The cable of a flow meter plugs in underneath its steel housing. This part is the outer half of that M12 A-coded male connector (IEC 61076-2-101).

Datum: a flat 16.6 mm across on the housing, with a 12 mm hole; outward is positive.
- A bought plastic insert with four pins is pushed in from inside the housing. It has a 10 mm rim from -1.6 to 0 mm, an 8.5 mm body to 2.9 mm with an O-ring of 7 mm bore and 1 mm cord, and an 8.3 mm nose to 4.5 mm.
- Insert and plug have a slot for a coding key 1.2 mm wide, reaching in to 3.2 mm from the axis and out to 11.5 mm.
- The plug's nut has an M12 × 1 thread; the plug seats at 13.5 mm.
- A hand pulls sideways with 300 N at 13.5 mm.
- IP67 in wet halls. 2,000 a year.

A hand on the plug and a wet hall both ask for metal, so the stub is turned from 304 and welded to the housing. A flange 16.5 mm across and 2 mm thick sits in the flat, and an 11.9 mm spigot centres it in the hole.

The M12 × 1 thread runs from 4 to 13.5 mm, beyond a neck of 10.6 mm. The neck is the weakest place: 300 N × 11.5 mm on a 10.6 / 8.6 mm ring gives 52 MPa, a quarter of the steel's yield.

Inside, an 8.6 mm seat squeezes the insert's ring by 20 %, with a lead-in so that it is not cut. The bore then narrows to 8.4 mm for the plug. A shoulder at the datum stops the insert's rim, and a barb of 9.5 mm bites into the rim and holds it from falling back.

The coding key is broached in the steel from 3 to 11.5 mm. It clocks the insert and takes the plug's twist, which would otherwise load the plastic.

CAD program (CadQuery, mm):

```python
"""Connector stub."""

import cadquery as cq

RIM_ROUND = 1
PLAY = 0.1
STUB_L = 13.5
STUB_FLANGE = 16.5
FLANGE_T = 2
STUB_SPIGOT = 1.6
STUB_NECK = 10.6
M12 = 12
M12_FROM = 4
INSERT_D = 8.6
SEAL_L = 3
INSERT_RIM = 10.1
BARB_D = 9.5
BARB_L = 0.8
PLUG_BORE, CODE_W, CODE_R, CODE_TO = 8.4, 1.2, 3.2, 11.5  # the stub's own coding key takes the plug's torque and clocks the insert
BARB = [(INSERT_RIM / 2, -BARB_L), (BARB_D / 2, -BARB_L), (INSERT_RIM / 2, -STUB_SPIGOT)]

coding_key = cq.Workplane("XY", origin=(CODE_R, 0, SEAL_L)).box(
    INSERT_D / 2 - CODE_R, CODE_W, CODE_TO - SEAL_L, centered=(False, True, False)
)

neck, flange, spigot, seat, bore = STUB_NECK / 2, STUB_FLANGE / 2, (M12 - PLAY) / 2, INSERT_D / 2, PLUG_BORE / 2
stub = (
    cq.Workplane("XZ")
    .polyline([
        (spigot, -STUB_SPIGOT), (spigot, 0), (flange, 0), (flange, FLANGE_T), (neck, FLANGE_T),
        (neck, M12_FROM), (M12 / 2, M12_FROM), (M12 / 2, STUB_L - 0.7), (neck, STUB_L),
        (seat + 0.3, STUB_L), (bore, STUB_L - 0.8), (bore, SEAL_L), (seat, SEAL_L), (seat, 0.6),
        (seat + 0.2, 0), (INSERT_RIM / 2, 0), *BARB,
    ])
    .close()
    .revolve(360, (0, 0, 0), (0, 1, 0))
    .edges("%CIRCLE")
    .edges(cq.selectors.RadiusNthSelector(-1))
    .edges(">Z")
    .fillet(RIM_ROUND)
    .union(coding_key)
)

result = stub
```
